- Design the support that holds a bevel gearbox above the rear axle beam of a turf aerator.
- Datum: the middle of the beam's top face. The beam runs across the machine; its top is flat for 57 mm ahead of and behind the datum line.
- Gearbox: underside 130 × 130 mm, level, 182.6 mm above the datum; its centre is 42.6 mm behind the line and 130 mm to the right of the beam's middle. Four M10 threads on a 76 mm square, open downward.
- The output shaft lies 65 mm above that underside. Its chain runs 130 mm to the left of the gearbox's centre.
- At work the chain pulls level to the rear, with 1.7 kN and peaks of 2.4 kN. The gearbox weighs 12.8 kg.
- The beam is weldable steel. Wet, outdoors.
- 150 a year.

The chain pulls high above the beam and well to one side, so the stand must resist tipping and twisting together.

One piece of 5 mm S235, laser-cut and bent twice, makes a table with two legs. At this volume it needs no tool, and it welds straight to the beam. The legs stand lengthwise, so the pull loads them edge-on.

They splay by 14°, from 140 mm across the table to 230 mm at the feet, which widens the base against the offset pull. Each foot is 110 mm long and stays on the beam's flat.

At 2.4 kN, one leg takes half the tipping moment, about 295 N m, and some 305 N m from the twist. Its foot section of 5 × 110² / 6 = 10,080 mm³ then sees about 60 MPa.

Four 11 mm holes take the gearbox's screws from below, between the legs, where both ends are open for a key.

CAD program (FreeCAD, mm):

```python
"""Gearbox stand.

x points to the rear, y to the right, z up. The origin lies 305 mm below the brief's datum and 130 mm to the right of it, so that y = 0 is the gearbox's middle.
"""

from math import cos, radians, sin, tan
import FreeCAD as App
import Part
from FreeCAD import Vector

CLEAR = {4: 4.5, 5: 5.5, 6: 6.6, 8: 9, 10: 11, 12: 13.5, 16: 16.5}  # clearance holes
AXLE_TOP = 305
LINK = 600
LINK_ANGLE = 42.5
GEARBOX_HALF = 65
GEARBOX_BOLTS = 38
STAND_SPLAY = 14
CRANK = (485, 958)
SIDES = (-1, 1)  # left, right


def polar(length, angle, start=(0, 0)):
    return (start[0] + length * cos(radians(angle)), start[1] + length * sin(radians(angle)))


def grid(us, vs):
    return [(u, v) for u in us for v in vs]


def polygon_face(points):
    return Part.Face(Part.makePolygon(points + points[:1]))


def on_frame(pin):
    """The point (x, z) that lies LINK ahead of and below pin, on a slope of LINK_ANGLE; from the driven shaft at CRANK it gives the gearbox's output shaft."""
    return polar(-LINK, LINK_ANGLE, pin)


COUNTER = on_frame(CRANK)


def make_gearbox_stand():
    t, radius = 5, 6  # sheet thickness, inner bend radius
    top, half = COUNTER[1] - GEARBOX_HALF, GEARBOX_HALF + 5
    x0, x1 = COUNTER[0] - GEARBOX_HALF, COUNTER[0] + GEARBOX_HALF
    foot = AXLE_TOP + t * sin(radians(STAND_SPLAY))
    splay = lambda z: half + (top - z) * tan(radians(STAND_SPLAY))
    normals = {s: Vector(0, s * cos(radians(STAND_SPLAY)), sin(radians(STAND_SPLAY))) for s in SIDES}

    # top plate and the straight upper part of the legs, as one bent strip
    low = top - 40
    inner_half = half - t * tan(radians(90 - STAND_SPLAY) / 2)
    left, right = (Vector(x0, s * splay(low), low) for s in SIDES)
    section = polygon_face([
        left,
        Vector(x0, -half, top),
        Vector(x0, half, top),
        right,
        right - normals[1] * t,
        Vector(x0, inner_half, top - t),
        Vector(x0, -inner_half, top - t),
        left - normals[-1] * t,
    ])
    stand = section.extrude(Vector(x1 - x0, 0, 0))
    for r, z in ((radius + t, top), (radius, top - t)):
        bends = [e for e in stand.Edges
                 if abs(e.CenterOfMass.z - z) < 1e-3 and abs(e.CenterOfMass.y) > 1]
        stand = stand.makeFillet(r, bends)

    # tapered lower part of the legs
    legs = []
    for s in SIDES:
        leg = polygon_face([
            Vector(x0, s * splay(low), low),
            Vector(x1, s * splay(low), low),
            Vector(55, s * splay(foot), foot),
            Vector(-55, s * splay(foot), foot),
        ])
        legs.append(leg.extrude(normals[s] * -t))
    stand = stand.multiFuse(legs).removeSplitter()

    places = grid([COUNTER[0] + s * GEARBOX_BOLTS for s in SIDES], [s * GEARBOX_BOLTS for s in SIDES])
    holes = [Part.makeCylinder(CLEAR[10] / 2, 7, Vector(x, y, top - 6)) for x, y in places]
    return stand.cut(holes)


result = make_gearbox_stand()
Part.show(result)
```
